- A pair of gears takes the drive from a gripper's motor to the screw beside it, at equal speed.
- Shafts: parallel, 32 mm apart. Both are 6 mm in diameter, with a flat 2.5 mm from the centre.
- Torque: 1.5 N m, in both directions, with frequent stalls as the gripper closes.
- Room: a closed chamber 7.5 mm deep, with a radius of 18 mm round each shaft. Each shaft has a stop for its gear, 0.3 mm short of the chamber's floor.
- Neither shaft has a thread or a groove to hold its gear.
- Greased once, at assembly.
- Two in each robot, 80 a year.

Equal speed and equal shafts mean that one gear can serve at both places, so there is a single part to make and stock. With 32 mm between the shafts, I choose module 1 and 32 teeth. The tips reach 17 mm, 1 mm inside the chamber's wall.

The gear is 6 mm wide in a chamber of 7.5 mm. Its tooth force is 1.5/0.016 = 94 N, and bending at the root is about 94/(6 × 1 × 0.37) = 42 MPa. Strength is therefore no problem. Repeated stalls on one filling of grease are, so the teeth are hobbed in 16MnCr5 and case-hardened against wear.

The bore copies the shaft's flat, which carries the torque, and is 0.12 mm larger for the adhesive that keeps the gear in place. Both faces stay as turned: of the 7.5 - 6 = 1.5 mm that the chamber leaves, 0.3 mm lies between the gear and the floor, and 1.2 mm on the other side. Hardening warps so small a gear by less than 0.1 mm, so the faces need no grinding.

The model, in CadQuery:

```python
"""Grip gear."""

import math
import cadquery as cq

GRIP_TEETH = 32
GRIP_GEAR_W = 6
GRIP_SHAFT = 6
GRIP_FLAT = 2.5
GLUE_GAP = 0.12


def polar(r, degrees):
    return r * math.cos(math.radians(degrees)), r * math.sin(math.radians(degrees))


def flatted(shaft, flat):
    """The bore, with room for glue, for a shaft whose flat lies that far toward +x."""
    r, x = (shaft + GLUE_GAP) / 2, flat + GLUE_GAP / 2
    y = math.sqrt(r**2 - x**2)
    return cq.Workplane("XY").moveTo(x, y).threePointArc((-r, 0), (x, -y)).close()


def gear_body(module, teeth, backlash, width):
    """Involute teeth of 20 degrees, one of them centred on +x."""
    r, pressure = module * teeth / 2, math.radians(20)
    base, root, tip = r * math.cos(pressure), r - 1.25 * module, r + module
    involute = lambda a: math.tan(a) - a
    half = lambda at_r: math.degrees((math.pi * module / 2 - backlash) / (2 * r) + involute(pressure) - involute(math.acos(min(base / at_r, 1))))
    start = max(base, root + 0.3 * module)
    foot = half(start) + math.degrees(0.2 * module / root)
    flank = [(root - 0.1 * module, foot), (root + 0.2 * module, half(start)), (start, half(start)), ((start + tip) / 2, half((start + tip) / 2)), (tip, half(tip))]
    rising, falling = ([polar(at_r, s * a) for at_r, a in flank] for s in (-1, 1))
    tooth = (
        cq.Workplane("XY")
        .polyline(rising[:3])
        .threePointArc(rising[3], rising[4])
        .threePointArc((tip, 0), falling[4])
        .threePointArc(falling[3], falling[2])
        .lineTo(*falling[1])
        .lineTo(*falling[0])
        .close()
        .extrude(width)
        .val()
    )
    ring = cq.Workplane("XY").polarArray(0, 0, 360, teeth).eachpoint(lambda loc: tooth.moved(loc))
    return cq.Workplane("XY").circle(root).extrude(width).union(ring)


gear = gear_body(1, GRIP_TEETH, 0.1, GRIP_GEAR_W)
gear = gear.cut(flatted(GRIP_SHAFT, GRIP_FLAT).extrude(GRIP_GEAR_W))

result = gear
```
